Design the frame that holds an ammeter's red window, 58.6 x 26.6 x 1, in a rectifier's front panel and shades the digits behind it. Taking the panel's outer face and the middle of its opening as datum, the panel is 1.5 thick, the opening 63.5 x 31.5, and the meter's circuit board lies 17.5 behind; two foam strips on that board, 50 long, 3 wide and 2 thick, centred 14.4 above and below the middle, push the frame forward. It may stand 3 out of the panel, sees air up to 65 °C and only the push of a thumb, and is made 3,000 times a year.

The foam pushes forward, so the frame goes in from behind and needs a stop. Two ribs, above and below, lap 1.25 behind the panel's edges. No screw or snap hook is needed.

The body is 63 x 31, which leaves 0.25 of play all round, and its face stands 1.5 out. A skirt reaches back to 16.1 behind the panel's face. That leaves 1.4 for the 2 mm foam, which is squeezed by 0.6 and holds the frame without rattle. The skirt also keeps stray light off the digits.

The window drops in from the rear into a recess of 59 x 27 and is glued to a ledge at least 2 wide, 7.5 behind the panel's face. In front of it the opening widens like a funnel, from 55 x 22 to 57 x 24.5, for a wider view.

V0 polycarbonate is injection moulded in black. The skirt's walls taper by 0.7 degrees inside and out, and the front by 1 degree, so both mould halves draw straight.

The part in CadQuery (millimetres):

```python
"""Bezel. Goes in from behind the panel; foam on the meter board presses its two stop ribs against it."""

import cadquery as cq

T = 1.5
BEZEL_W = 63
BEZEL_H = 31
BEZEL_OUT = 1.5
BEZEL_WALL = 1.8
WINDOW_Y = 7.5
METER_Y = 17.5
FOAM_GAP = 1.4

waist = cq.Sketch().rect(BEZEL_W, BEZEL_H).vertices().fillet(0.6).reset()
pocket = (
    cq.Sketch()
    .rect(BEZEL_W - 2 * BEZEL_WALL - 0.4, BEZEL_H - 2 * BEZEL_WALL - 0.4)
    .vertices()
    .fillet(1)
    .reset()
)

window = (
    cq.Workplane("XY", origin=(0, 0, BEZEL_OUT))
    .rect(BEZEL_W - 6, BEZEL_H - 6.5)
    .workplane(offset=-BEZEL_OUT - WINDOW_Y)
    .rect(BEZEL_W - 8, BEZEL_H - 9)
    .loft()
)

bezel = (
    cq.Workplane("XY", origin=(0, 0, -T))
    .placeSketch(waist)
    .extrude(T + BEZEL_OUT, taper=1)
    .union(
        cq.Workplane("XY", origin=(0, 0, -T))
        .placeSketch(waist)
        .extrude(T + FOAM_GAP - METER_Y, taper=0.7)
    )
    .union(
        cq.Workplane("XY", origin=(0, 0, -T - BEZEL_WALL))
        .box(BEZEL_W - 6, BEZEL_H + 3, BEZEL_WALL, centered=(True, True, False))
    )
    .cut(
        cq.Workplane("XY", origin=(0, 0, -WINDOW_Y))
        .placeSketch(pocket)
        .extrude(WINDOW_Y - METER_Y, taper=-0.7)
    )
    .cut(window)
)

result = bezel
```
